The small air gripper of a take-out robot holds a 0.5 kg plastic runner between two jaws while it is lifted at up to 6 m/s², and it opens and shuts in every press cycle. Both jaws swing on one 5 mm pin in a housing slot 10.4 mm wide that ends 6 mm below the pin, and a 4 mm hardened pin on the cylinder's rod works both: on the centre line it stands 14 mm above the pivot when shut and 24 mm when open, and pushes down with 154 N. Each jaw should open 12° and grip about 25 to 40 mm below the pivot; 600 are needed a year.

One rod pin has to move two jaws in opposite directions within a 10.4 mm slot. Each jaw is 10 mm thick at the tip but only 4.95 mm at the pivot, so two identical jaws overlap there, one turned round.

A straight slot, slanted about 28°, turns the pin's 10 mm stroke into the 12° swing. When shut, each jaw takes half the push, which gives about 2 N m, or 51 N at 40 mm. With friction of 0.2 the pair holds 20 N; the runner needs 0.5 x (9.8 + 6) = 8 N. Four grooves, 1.2 mm deep, add bite.

The pin presses on the slot with about 165 N in every cycle, so wear decides the material: stainless 420, milled, then hardened to 50 HRC. The pivot bore is ground afterwards to 5.03 mm, because hardening moves it.

The model, in OpenSCAD:

```openscad
// Gripper jaw. Two alike, lapped on one pin; the rod's pin runs in the slanted slot.

$fn = 96;
eps = 0.01;

RUN = 0.03;
LEAD_IN = 0.4;
GRIPPER_STROKE = 10;
JAW_PLAY = 0.05;
JAW_T = 10;
JAW_PIN = 14;
JAW_SWING = 12;
JAW_L = 44;

function polar(radius, degrees) = radius * [cos(degrees), sin(degrees)];

function unit(v) = v / norm(v);

// The arc that rounds a convex corner p between its neighbours a and b, counterclockwise.
function rounded(a, p, b, radius) =
    let (
        u = unit(a - p),
        v = unit(b - p),
        half = acos(u * v) / 2,
        middle = p + unit(u + v) * radius / sin(half),
        start = p + u * radius / tan(half) - middle,
        from = atan2(start.y, start.x),
        turn = 180 - 2 * half,
        steps = ceil($fn * turn / 360)
    )
    [for (i = [0 : steps]) middle + polar(radius, from + turn * i / steps)];

function xy(corner) = [corner[0], corner[1]];

// A polygon of [x, z, corner radius].
module profile(outline) {
    n = len(outline);
    polygon([
        for (i = [0 : n - 1])
            let (p = outline[i])
            each p[2] == 0
                ? [xy(p)]
                : rounded(xy(outline[(i + n - 1) % n]), xy(p), xy(outline[(i + 1) % n]), p[2])
    ]);
}

// Extrudes an x-z outline along y, centred on y = 0.
module prism(length) {
    rotate([90, 0, 0])
        linear_extrude(height = length, center = true)
            children();
}

module slot(a, b, width) {
    hull()
        for (p = [a, b])
            translate(p) circle(d = width);
}

// A hole along +y, right through the jaw.
module drill(d) {
    rotate([-90, 0, 0])
        translate([0, 0, -eps])
            cylinder(d = d, h = JAW_T + 2 * eps);
}

// A reamed or bored seat, chamfered at its mouth.
module ream(d) {
    drill(d);
    rotate([-90, 0, 0])
        translate([0, 0, -eps])
            cylinder(r1 = d / 2 + LEAD_IN + eps, r2 = d / 2 - LEAD_IN, h = 2 * LEAD_IN + eps);
}

JAW_CAM = [[0, JAW_PIN], polar(JAW_PIN + GRIPPER_STROKE, 90 - JAW_SWING)];

outline = [
    [-5.5, -6, 3], [0.1, -9, 0], [0.1, -JAW_L, 0], [9, -JAW_L, 2], [16, -24, 10],
    [6, -4, 0], [6, 8, 0], [12, 28, 4], [1, 28, 3], [-5.5, 15, 5]
];
way = unit(JAW_CAM[1] - JAW_CAM[0]) * 0.3;

difference() {
    prism(JAW_T) profile(outline);

    translate([-20, -JAW_PLAY, -11])
        cube([40, JAW_T + JAW_PLAY, 41]);

    prism(2 * JAW_T) slot(JAW_CAM[0] - way, JAW_CAM[1] + way, 4.1);

    // serrations
    for (k = [0 : 3])
        translate([-0.7, -JAW_T / 2, 5 * k + 4 - JAW_L])
            drill(4);

    translate([0, -JAW_T / 2, 0])
        ream(5 + RUN);
}
```
